The lithium polymer cell of a toy quadcopter must not rattle in its bay, where it would upset the balance and chafe. This piece sits on the inside of the bay's door and pushes the cell against the opposite wall. Datum: inner face of the door.
- Pocket on the door between four ribs: 9.6 x 11.2 mm, ribs 1.1 mm high.
- The cell's flat face lies 2.0 mm above the datum when new. With age it swells up to 0.8 mm toward the door.
- The cell weighs 11 g; its soft pouch must not be dented.
- The piece stays on the door when it is opened, also upside down.
- 50,000 a year.

A pouch cell wants an even, soft push that lasts while its thickness changes. Foam does that; a moulded spring finger would press on one spot of the pouch.

I take a 3 mm sheet. Against a new cell it is squeezed by 1 mm to 2.0 mm, and against a fully swollen one to 1.2 mm, still just above the ribs, so the foam and not plastic stays in contact.

In plan it is 10 x 11.6 mm, 0.4 mm more than the pocket each way. The ribs pinch it, and it stays in the open door without adhesive. It can be pulled out and replaced.

A die cuts it from plain strip. The corners have a 0.5 mm radius.

CAD program (CadQuery, mm):

```python
"""Hatch pad."""

import cadquery as cq

WALL = 0.8  # thickness of the door's ribs
HATCH_RIBS = 6
FOAM_PRESS, FOAM_CORNER = 0.4, 0.5  # more than the pocket each way; radius of the corners
HATCH_PAD = (10, 2 * HATCH_RIBS - WALL + FOAM_PRESS, 3)

result = (
    cq.Workplane("XY")
    .box(*HATCH_PAD, centered=(True, True, False))
    .edges("|Z")
    .fillet(FOAM_CORNER)
)
```
